- Keeps dust out of a vacuum pump's inlet in transport and storage.
- It goes on a KF25 flange that points up: a rim 40 mm across and 3 mm thick, with a 15° taper below that runs in to a 30 mm neck.
- Pushed on and pulled off by hand, without tools, many times over.
- It must stay on when the pump is carried or tipped, but needn't hold any vacuum.
- The user should see at a glance whether something lies in the inlet.
- Oil film and solvent traces on the rim; 10 to 40 °C.
- 4,000 a year, as a low-cost piece.

A cap that snaps over a rim by hand must stretch and recover, and this one should be clear. Injection-moulded LDPE stretches and stands oil, but 1.2 mm of it is milky, and a small thing down in the inlet would be a blur or go unseen. So LDPE won't do: before the cap is made, its material must change to a clear moulding grade of ionomer about as stiff as LDPE. That snaps and stands oil as well, and the mould's faces for the roof are polished to keep it clear.

The bore is 40.2 mm, an easy fit on the 40 mm rim. Below the rim, a bead narrows it to 39.4 mm. It catches 0.3 mm a side, and the cap stretches by only 1.5 % to pass. The taper under the rim leaves the bead free room. The bead slopes on both sides, so the cap goes on and comes off with a push or a pull, and strips off the mould's core without a slide.

The roof is 1.2 mm thick and the walls about 1.3 mm, which keeps the cap soft and the moulding even. It is 6.5 mm high: the roof, the 3 mm rim and 2.3 mm below it for the bead and a flared mouth. The outside has slight draft and a 1.5 mm round at the top. A shallow round recess marks the roof.

The model, in CadQuery:

```python
"""Dust cap."""

import cadquery as cq

KF_D = 40
KF_RIM = 3
CAP_WALL, CAP_H = 1.2, 6.5
CAP_BEAD = 0.3                                # catches under the rim


def turned(*profile):
    """A solid of revolution from (diameter, z) points."""
    return (
        cq.Workplane("XZ")
        .polyline([(d / 2, z) for d, z in profile])
        .close()
        .revolve(360, (0, 0, 0), (0, 1, 0))
    )


roof, bore, bead = CAP_H - CAP_WALL, KF_D + 0.2, KF_D - 2 * CAP_BEAD
outer = bore + 2 * CAP_WALL

result = (
    turned((0, 0), (outer + 0.4, 0), (outer, CAP_H), (0, CAP_H))
    .faces(">Z").edges().fillet(1.5)
    .cut(turned((0, 0), (bore + 0.2, 0), (bead, 1.3), (bead, 1.6), (bore, roof - KF_RIM), (bore - 0.1, roof), (0, roof)))
    .cut(turned((0, CAP_H - 0.3), (20, CAP_H - 0.3), (22, CAP_H), (0, CAP_H)))
)
```
